A trestle has two upright legs of 57 mm tube, their axes 320 mm apart, joined only at the top. Your part ties them together lower down so that the trestle doesn't lean under a side push.

Take the point midway between the legs, at the tie's own height, as datum. The legs are at ±160 mm. Each has an 8 mm vent hole facing the other at this height. A slit in each leg ends 32 mm below the datum, and the tie must stay at least 10 mm above it.

The worst side push is 250 N on one trestle, which puts 125 N on each foot, 566 mm below the datum. Coolant splashes everything. 4,000 a year.

A foot force of 125 N at 566 mm gives 71 Nm at each leg, in the plane of the trestle. The tie therefore needs its depth upright. Rectangular S235 tube, 40 mm high, 25 mm wide and 2 mm thick, sees about 30 MPa from that moment.

Its lower face is 20 mm below the datum, so it clears the slits by 12 mm.

The tube is sawn from stock, and both ends are coped to the legs' 57 mm diameter in one set-up. The ends then bear round the legs, leave an even gap for welding and set the 263 mm between them. The legs' vent holes open into the tube, so it needs none of its own. It is powder coated together with the trestle.

The part in FreeCAD (millimetres):

```python
"""Brace."""

import FreeCAD as App
import Part
from FreeCAD import Vector

LEG_X = 160
OUTER_D = 57
BRACE_W = 25
BRACE_H = 40
BRACE_R = 4
BRACE_WALL = 2


def rounded_bar(width, height, radius):
    bar = Part.makeBox(2 * LEG_X, width, height, Vector(-LEG_X, -width / 2, -height / 2))
    long_edges = [e for e in bar.Edges if abs(e.Length - 2 * LEG_X) < 1e-6]
    return bar.makeFillet(radius, long_edges)


outer = rounded_bar(BRACE_W, BRACE_H, BRACE_R)
inner = rounded_bar(BRACE_W - 2 * BRACE_WALL, BRACE_H - 2 * BRACE_WALL, BRACE_R - BRACE_WALL)
brace = outer.cut(inner)

# coped to the legs
leg = Part.makeCylinder(OUTER_D / 2, 2 * BRACE_H, Vector(LEG_X, 0, -BRACE_H))
brace = brace.cut(leg)
brace = brace.cut(leg.rotated(Vector(0, 0, 0), Vector(0, 0, 1), 180))

result = brace.removeSplitter()
Part.show(result)
```
